At each outer end of a slide, a block holds the ball screw's two thrust bearings (each 28 mm outside, 8 mm wide) against 2.1 kN; x runs outward from its outer face, y from the screw axis and z up from its seat, 22 mm below that axis. A clamp ring enters the bearing bore by 3 mm, with four M4 screws on a 36 mm circle, at 45° to the y axis, and a belt housing bolts to the outer face with M5 at y = ±24, z = 6 and 38, and a 3 mm pin at z = 22, y = 26.5 on one block and -26.5 on the other. The bed's trough is 61.3 mm wide, and the block is pushed against its rear wall, which is at y = 30.5 on the first block and -30.5 on the other. The bed has M6 threads at (-48, ±21) and (-29, ±21), and a 6 mm pin at (-38.5, -21); two M4 buffers pushing 3 kN start at (-32, ±7, 48). A sealing strip is clamped by M4 screws at (-5, ±20, 55.9) and runs inward at z = 55.5, on cover lips with edges at y = ±28 and undersides at z = 52; 300 a year.

The block joins a bearing seat, a buffer stop and a strip anchor, so it is milled from 6061-T6 plate. The 28 mm seat is bored with the outer face, which keeps the belt housing square to the screw. It is 19 mm deep: 16 for the bearings and 3 for the clamp ring. Behind it a 22 mm passage leaves a 3 mm shoulder.

A tower 22 mm long spans the block's full 61 mm, which leaves 0.3 mm of play in the trough. A 30 mm wide spine carries the buffers back to x = -32, and its 8.5 mm root radius clears the foot screws' heads.

The foot is 10 mm thick. Its 6.03 × 7 mm cross slot lets the pin take thrust only: 3,000 / (6 × 10) = 50 MPa.

Only an 11 mm long anvil touches the strip. Behind it the top drops to z = 55, and above z = 51 it narrows to 54 mm, 1 mm clear of the lips.

CAD program (build123d, mm):

```python
"""Bearing block."""

import math
from dataclasses import dataclass
from build123d import *

home_x = 285
overrun_out = 23
axis_z = 38
lead_in = 0.5
shaft_play = 0.03
dowel_grip = 0.02
m6_clear = 6.6
body_l = 840
body_h = 72
end_x = body_l / 2
land_z = 16
clamp_l = 10
clamp_screw_y = 20
recess_h, lip_y, lip_t = 0.5, 28, 4
anvil_l, anvil_rise, tower_gap, lip_gap = 11, 0.4, 0.5, 1  # the clamps press on the bearing blocks alone and leave the covers free
strip_z = body_h - recess_h
slider_l = 120
fixed_bearing = (12, 17, 28, 8)
buffer_l = 20
buffer_y = 7
buffer_z = 64
foot_t, foot_w, foot_screw_y = 10, 61, 21  # the feet lie against the rear wall of the base's trough
foot_dowel_d, foot_slot_l = 6, 7  # one dowel in a cross slot takes the thrust
foot_l, tower_l, spine_w, spine_r, passage_d = 54, 22, 30, 8.5, 22
foot_screw_x = (-48, -29)
tower_top_w = 2 * (lip_y - lip_gap)
bore_z = axis_z - land_z
spine_l = end_x - (home_x + overrun_out + slider_l / 2 + buffer_l)
retainer_circle = 36
spigot_l = 3.5
retainer_gap = 0.5  # its flange stands off the block, so that its screws always clamp the outer rings
bearing_x = end_x + retainer_gap - spigot_l
bearing_seat_l = end_x - bearing_x + 2 * fixed_bearing[3]
housing_dowel_y = 26.5
housing_screw_y = 24
housing_screw_z = 16
COARSE = {2.5: 0.45, 3: 0.5, 4: 0.7, 5: 0.8, 6: 1}
PX = (1, 0, 0)
NX = (-1, 0, 0)
PY = (0, 1, 0)
PZ = (0, 0, 1)
NZ = (0, 0, -1)
UP, DOWN = (Align.CENTER, Align.CENTER, Align.MIN), (Align.CENTER, Align.CENTER, Align.MAX)


@dataclass
class Holes:
    """Like holes that open on one face: drilled, tapped or reamed, with a countersink or a counterbore (diameter, depth)."""

    name: str
    kind: str
    d: float
    depth: float
    face: tuple
    at: list
    through: bool = False
    sink: float = 0
    seat: tuple = ()
    run: float = 0  # the drilled depth, where it is not the usual one

    @property
    def pitch(self):
        return COARSE[self.d]

    @property
    def drill_d(self):
        return round(self.d - {"drill": 0, "ream": 0.2}[self.kind] if self.kind != "tap" else self.d - self.pitch + 0.001, 1)

    @property
    def drill_depth(self):
        return self.run or self.depth + (0 if self.through or self.kind == "drill" else 1 if self.kind == "ream" else 2.5 * self.pitch)

    def places(self, lift=0):
        """Where a screw or pin sits in each hole, so far above the face."""
        return [Location(Plane(at, z_dir=self.face)) * Pos(0, 0, lift) for at in self.at]


def grid(xs, ys, zs):
    return [(x, y, z) for x in xs for y in ys for z in zs]


def pair(offset):
    return (-offset, offset)


def circle(d, count, start):
    return [(d / 2 * math.cos(a), d / 2 * math.sin(a)) for a in (math.radians(start + 360 * k / count) for k in range(count))]


foot_dowel_at = (sum(foot_screw_x) / 2, -foot_screw_y)
tower_h, tower_step_z = strip_z + anvil_rise - land_z, body_h - lip_t - lip_gap - land_z
block_foot_holes = Holes("foot screws", "drill", m6_clear, foot_t, NZ, grid(foot_screw_x, pair(foot_screw_y), [0]), True)
block_clamp_taps = Holes("strip clamp threads", "tap", 4, 9, PZ, grid([-clamp_l / 2], pair(clamp_screw_y), [tower_h]))
block_retainer_taps = Holes("retainer threads", "tap", 4, 7.5, PX, [(0, y, bore_z + z) for y, z in circle(retainer_circle, 4, 45)])
block_housing_taps = Holes("housing threads", "tap", 5, 10.5, PX, grid([0], pair(housing_screw_y), [bore_z + z for z in pair(housing_screw_z)]))
block_housing_dowels = Holes("housing dowel", "ream", 3 - dowel_grip, 6, PX, grid([0], pair(housing_dowel_y), [bore_z]))
block_buffer_taps = Holes("buffer threads", "tap", 4, 9.5, NX, grid([-spine_l], pair(buffer_y), [buffer_z - land_z]))


def symmetric(half):
    """A whole outline from its right half."""
    return [*half, *[(-p[0], *p[1:]) for p in reversed(half)]]


def oblong(u0, u1, v0, v1, r=0):
    return [(u0, v0, r), (u1, v0, r), (u1, v1, r), (u0, v1, r)]


def outline(points):
    """A sketch through corners (u, v), or (u, v, radius) where they are rounded."""
    turn = sum(a[0] * b[1] - a[1] * b[0] for a, b in zip(points, [*points[1:], points[0]]))
    with BuildSketch() as sketch:
        Polygon(*[p[:2] for p in (points if turn > 0 else points[::-1])], align=None)
        for u, v, radius in (p for p in points if len(p) == 3 and p[2]):
            fillet(sketch.vertices().sort_by_distance((u, v, 0))[0], radius)
    return sketch.sketch


def spun(profile):
    """A solid of revolution about z from its (radius, z) profile."""
    with BuildPart() as solid:
        revolve(Plane.XZ * outline(profile), Axis.Z)
    return solid.part


def cut_holes(*patterns):
    """Cuts hole patterns into the part that is being built."""
    for holes in patterns:
        r, core = holes.d / 2, holes.drill_d / 2
        sink = holes.sink / 2 or (r + 0.3 if holes.kind == "ream" else 0)
        mouth = [(holes.seat[0] / 2, 0), (holes.seat[0] / 2, -holes.seat[1]), (r, -holes.seat[1])] if holes.seat else [(sink, 0), (r, r - sink)] if sink else [(r, 0)]
        point = [(0, -holes.depth)] if holes.through else [(core, -holes.depth), (core, -holes.drill_depth), (0, -holes.drill_depth - 0.6 * core)]
        with Locations(*holes.places()):
            add(spun(list(dict.fromkeys([(0, 0), *mouth, (r, -holes.depth), *point]))), mode=Mode.SUBTRACT)


def seat_cutter(d, depth, through=False):
    """A bored seat below z = 0, with a lead-in at its mouth, and at its far end if it goes through."""
    far = [(d / 2, lead_in - depth), (d / 2 + lead_in, -depth)] if through else [(d / 2, -depth)]
    return spun([(0, 0), (d / 2 + lead_in, 0), (d / 2, -lead_in), *far, (0, -depth)])


def tower_outline():
    """The bearing block above its foot, seen from the top: the tower, and the spine that carries the buffers."""
    half = [(foot_w / 2, 0), (foot_w / 2, -tower_l), (spine_w / 2, -tower_l, spine_r), (spine_w / 2, -spine_l)]
    return [(p[1], p[0], *p[2:]) for p in symmetric(half)]


def dowel_slot_cutter(at, entry_z):
    """With a lead-in on the face that the dowel enters."""
    with BuildPart() as cutter:
        for grow, taper, depth in ((0, 0, foot_t), (2 * lead_in, 45, lead_in)):
            with BuildSketch(Plane((*at, entry_z), x_dir=PY, z_dir=NZ if entry_z else PZ)):
                SlotOverall(foot_slot_l + grow, foot_dowel_d + shaft_play + grow)
            extrude(amount=depth, taper=taper)
    return cutter.part


with BuildPart() as block:
    extrude(outline(oblong(-foot_l, 0, -foot_w / 2, foot_w / 2)), foot_t)
    extrude(outline(tower_outline()), tower_h)
    chamfer(block.faces().sort_by(Axis.Z)[0].edges(), lead_in)
    # Only the anvil touches the strip; two steps clear the lips of the side covers.
    extrude(Plane.XY.offset(strip_z - tower_gap - land_z) * outline(oblong(-foot_l, -anvil_l, *pair(foot_w))), lip_t, mode=Mode.SUBTRACT)
    with Locations(*grid([-tower_l / 2], pair(foot_w / 2), [tower_step_z])):
        Box(foot_l, foot_w - tower_top_w, tower_h, align=UP, mode=Mode.SUBTRACT)
    add(dowel_slot_cutter(foot_dowel_at, foot_t), mode=Mode.SUBTRACT)
    with Locations(Plane((0, 0, bore_z), z_dir=PX)):
        add(seat_cutter(fixed_bearing[2], bearing_seat_l), mode=Mode.SUBTRACT)
        Cylinder(passage_d / 2, spine_l, align=DOWN, mode=Mode.SUBTRACT)
    cut_holes(block_foot_holes, block_clamp_taps, block_retainer_taps, block_housing_taps, block_housing_dowels, block_buffer_taps)

result = block.part
```
